This tool lifts 26 mm crown caps, about 6 mm high, and turns screws with a 0.8 mm slot. It folds into a pocket knife, and a fingernail opens it.

Datum: its pivot, a 2.5 mm pin; x runs along the tool. Shut, a spring face lies at y = -3.8, from x = -3 to 6.7. Beyond it the spring steps back, and from x = 8 to 15 leaves room down to about y = -5.4. Open, after half a turn, the same face lies at y = 3.8 and its end face at x = 3, reaching out to y = 7.6; that is the stop. The spring can give 0.8 mm on the way.

The slot in the handle is 1.84 mm wide, and the tool needs about 0.04 mm of play. The handle's open edge lies at y = 6.9 when shut. Beyond 37 mm from the pivot, the slot belongs to another tool.

It takes 1.8 N m against the stop, in wet hands. 50,000 a year.

One flat blank can do both jobs: a hook near the pivot for caps, a driver at the tip.

It is blanked from 420 stainless, hardened and ground to 1.80 mm. The hook's lip is about 4 mm long and goes under the cap's skirt, while the straight underside ahead of it rests on the cap. A generous corner in the throat leaves about 3.7 mm of metal above it.

The tip, about 3 mm wide, is ground from both faces over 7 mm to 0.65 mm, so it enters a 0.8 mm slot.

The tang has flats at 3.8 mm and a 4.6 mm round, which uses the spring's 0.8 mm. The shoulder at x = 3 meets the stop about 4.5 mm from the pivot: 1,800 / 4.5 = 400 N. The shut flat is turned 3.5°, so the tool rests slightly out and bares most of its milled nail nick.

The part in FreeCAD (millimetres):

```python
"""Cap lifter."""

import math

import FreeCAD as App
import Part
from FreeCAD import Vector

thick_spring_t = 1.84
side_play = 0.04  # tools are ground this much thinner than their springs, and run oiled
opener_t = thick_spring_t - side_play
pin_d = 2.5
pin_play = 0.1
hole_d = pin_d + pin_play
tang_r, tang_flat, cam_corner = 4.6, 3.8, 0.4
shoulder_x = 3
kick_x = 6
lifter_rest = 3.5  # the closed cap lifter stands out by this angle, which bares its nick
nick_slope, nick_cutter_w = 19, 2
lifter_nick = ((16.9, 7.3), 192, 50, 0.6)
driver_x, driver_taper, driver_t = 34, 7, 0.65  # flat tip for 0.8 mm screw slots


def outline(corners):
    """A face with straight sides and rounded corners."""
    points = [Vector(x, y, 0) for x, y, *_ in corners]
    runs = []
    for i, (_, _, *r) in enumerate(corners):
        p = points[i]
        if not r:
            runs.append([p])
            continue
        u = (points[i - 1] - p).normalize()
        v = (points[(i + 1) % len(points)] - p).normalize()
        half = u.getAngle(v) / 2
        reach = r[0] / math.tan(half)
        middle = p + (u + v).normalize() * (r[0] / math.sin(half) - r[0])
        runs.append([p + u * reach, middle, p + v * reach])

    edges = []
    for run, following in zip(runs, runs[1:] + runs[:1]):
        if len(run) == 3:
            edges.append(Part.Arc(*run).toShape())
        edges.append(Part.LineSegment(run[-1], following[0]).toShape())
    return Part.Face(Part.Wire(edges))


def turned(corners, angle):
    """Corners turned about the origin."""
    c, s = math.cos(math.radians(angle)), math.sin(math.radians(angle))
    return [(x * c - y * s, x * s + y * c, *r) for x, y, *r in corners]


def lifter_blank():
    """The blank on its cam tang: the kick, a flat for closed, the round end, and a flat up to the shoulder for open."""
    shut = turned(
        [(kick_x, -tang_flat), (kick_x / 2, 0.3 - tang_flat, 5), (0, -tang_flat), (-2 * tang_r, -tang_flat)],
        -lifter_rest,
    )
    flats = [*shut, (-2 * tang_r, tang_flat), (shoulder_x, tang_flat, 0.3)]
    driver = [(shoulder_x, 5.3, 0.4), (22.5, 9.4, 2), (33.4, 6.9, 0.5), (driver_x, 4, 0.5), (27.3, 1.7, 2)]
    hook = [(11.4, 5, 4.6), (10.7, -2.9, 1.8), (14.9, -2.6, 0.7), (14.3, -5.3, 1.5), (8, -4.7, 1.5)]  # for a 26 mm crown cap

    # the end is cut to a cam about the pin, with eased corners
    waste = Part.makeBox(3 * tang_r, 3 * tang_r, opener_t, Vector(-3 * tang_r, -1.5 * tang_r, 0))
    waste = waste.cut(Part.makeCylinder(tang_r, opener_t))
    blank = outline(flats + driver + hook).extrude(Vector(0, 0, opener_t)).cut(waste)
    cam_edges = [
        e
        for e in blank.Edges
        if e.CenterOfMass.x < 0 and abs(math.hypot(e.CenterOfMass.x, e.CenterOfMass.y) - tang_r) < 1e-4
    ]
    blank = blank.makeFillet(cam_corner, cam_edges)
    return blank.cut(Part.makeCylinder(hole_d / 2, opener_t))


def nail_nick(nick, z):
    """A nail nick in the face at z; the cutter's axis leans toward the tool's back."""
    at, angle, d, depth = nick
    cutter = Part.makeCylinder(d / 2, nick_cutter_w, Vector(0, d / 2 - depth, -nick_cutter_w))
    turn = App.Rotation(Vector(0, 0, 1), angle)
    lean = App.Rotation(Vector(1, 0, 0), 90 + nick_slope)
    cutter.Placement = App.Placement(Vector(*at, z), turn * lean)
    return cutter


def driver_bevel():
    """What the wheel takes off the upper side of the driver's tip."""
    rise = (opener_t - driver_t) / 2
    slope = rise / driver_taper
    z, top = opener_t - rise, rise + 0.05
    points = [
        Vector(driver_x + 0.5, 0, z - 0.5 * slope),
        Vector(driver_x - top / slope, 0, z + top),
        Vector(driver_x + 0.5, 0, z + top),
    ]
    return Part.Face(Part.makePolygon([*points, points[0]])).extrude(Vector(0, 10, 0))


bevel = driver_bevel()
result = (
    lifter_blank()
    .cut(bevel)
    .cut(bevel.mirror(Vector(0, 0, opener_t / 2), Vector(0, 0, 1)))
    .cut(nail_nick(lifter_nick, opener_t))
)
Part.show(result)
```
